Close the rod end of an 80 mm hydraulic cylinder that works a tree shear at 200 bar. The gland also guides the 40 mm chromed rod and stops the piston at full stroke.

The barrel is 92 mm outside. From its end it has an M82 x 1.5 thread, 14 mm long, then a relief to 17 mm, then a cone to 18.7 mm that leads the seals into the 80 mm bore. An 8 mm oil port enters the bore 39 mm from the end. The piston must stop 46 mm from the end, with up to 100 kN.

Bought seals: rod seal 40/50 for an 8 mm groove, wiper 40/48, a 2 mm thick O-ring for the bore, and a PTFE back-up ring 1.4 mm thick. Outside there is mud and resin. It must unscrew for new seals without clamping on the rod. We need 150 a year.

Cast iron runs well against chrome, so the gland can be the rod's bearing without separate guide rings. It is turned from bar, with about 38 mm of plain 40 mm bore inside the rod seal.

The inner end lies 46 mm deep and takes the piston. There the nose is 3 mm smaller in radius than the spigot behind it, so oil from the port still flows round it when the piston rests on it. About 10 mm of full thread carries the 100 kN. With half the thread's height in shear that is 100,000 / (π × 82 × 10 × 0.5) = 78 MPa.

The spigot is 0.1 mm under the bore, enough for a soft O-ring to creep into at 200 bar. Its groove is therefore 4.2 mm wide, with room for the back-up ring on the dry side. With 1.6 mm between the groove's root and the bore, the O-ring is squeezed by 20%.

The wiper sits in a closed groove behind a lip, so mud cannot pull it out. Two 4 mm holes in the 92 mm head take a pin spanner.

CAD program (CadQuery, mm):

```python
"""Knife gland."""

from math import radians, tan
import cadquery as cq

PIN_PLAY = 0.05  # the spigot's play in the barrel's bore, on the radius
EDGE = 0.5
bore, od, rod, gland_thread, seal, seal_w = 80, 92, 40, 82, 5, 8
RELIEF = 3
GLAND_HEAD, GLAND_IN, GLAND_THREAD, GLAND_NOSE, ANNULUS = 10, 46, 14, 13, 3
WIPER_DEPTH, WIPER_W, WIPER_LIP, WIPER_MOUTH, SEAL_BACK = 4, 5, 2, 2.75, 10  # wiper grooves: ISO 6195 A
ORING_Z, ORING_W, ORING_DEPTH = -23.9, 2.8, 1.6
BACKUP_T = 1.4
RELIEF_DEPTH = 1.1
SPANNER_D = 4
SPANNER_DEPTH = 4


def turned(points):
    """Points (radius, z), revolved about z."""
    return cq.Workplane("XZ").polyline(points).close().revolve(360, (0, 0, 0), (0, 1, 0))


def chamfered(points, size=1):
    """An outside profile (radius, z) with a chamfer at each end."""
    (r0, z0), *middle, (r1, z1) = points
    return [(r0 - size, z0), (r0, z0 + size), *middle, (r1, z1 - size), (r1 - size, z1)]


def drilled(d, depth):
    """What a 140 degree drill takes out below z = 0."""
    return turned([(0, 0), (0, -depth - d / 2 * tan(radians(20))), (d / 2, -depth), (d / 2, 0)])


def groove(d, z, width, outer=120):
    return cq.Workplane("XY", origin=(0, 0, z)).circle(outer / 2).circle(d / 2).extrude(width)


def gland_profile():
    """The oil passes round its nose, on which the piston stops."""
    spigot, thread, nose = bore / 2 - PIN_PLAY, gland_thread / 2, GLAND_NOSE - GLAND_IN
    return chamfered([(spigot - ANNULUS, -GLAND_IN), (spigot - ANNULUS, nose), (spigot - 1, nose), (spigot, nose + 2), (spigot, -GLAND_THREAD),
                      (thread, 1 - GLAND_THREAD), (thread, 0), (od / 2, 0), (od / 2, GLAND_HEAD)])


def gland_grooves():
    """Diameter, start and width of the rod seal's groove, the wiper's groove and the lip that keeps the wiper in."""
    return [(rod + 2 * seal, GLAND_HEAD - SEAL_BACK - seal_w, seal_w),
            (rod + 2 * WIPER_DEPTH, GLAND_HEAD - WIPER_LIP - WIPER_W, WIPER_W), (rod + 2 * WIPER_MOUTH, GLAND_HEAD - WIPER_LIP, WIPER_LIP)]


def spanner_holes(z):
    return [(0, side * (bore / 2 - 1), z) for side in (-1, 1)]


part = (
    turned([(0, -GLAND_IN), *gland_profile(), (0, GLAND_HEAD)])
    .faces(">Z").workplane(origin=(0, 0, GLAND_HEAD)).hole(rod)
    .faces("<Z").edges(cq.selectors.RadiusNthSelector(0)).chamfer(EDGE)
    .cut(groove(bore - 2 * ORING_DEPTH, ORING_Z, ORING_W + BACKUP_T))
    .cut(groove(gland_thread - 2 * RELIEF_DEPTH, -RELIEF, RELIEF))
)
for d, z, width in gland_grooves():
    part = part.cut(cq.Workplane("XY", origin=(0, 0, z)).circle(d / 2).extrude(width))
for place in spanner_holes(GLAND_HEAD):
    part = part.cut(drilled(SPANNER_D, SPANNER_DEPTH).translate(place))

result = part
```
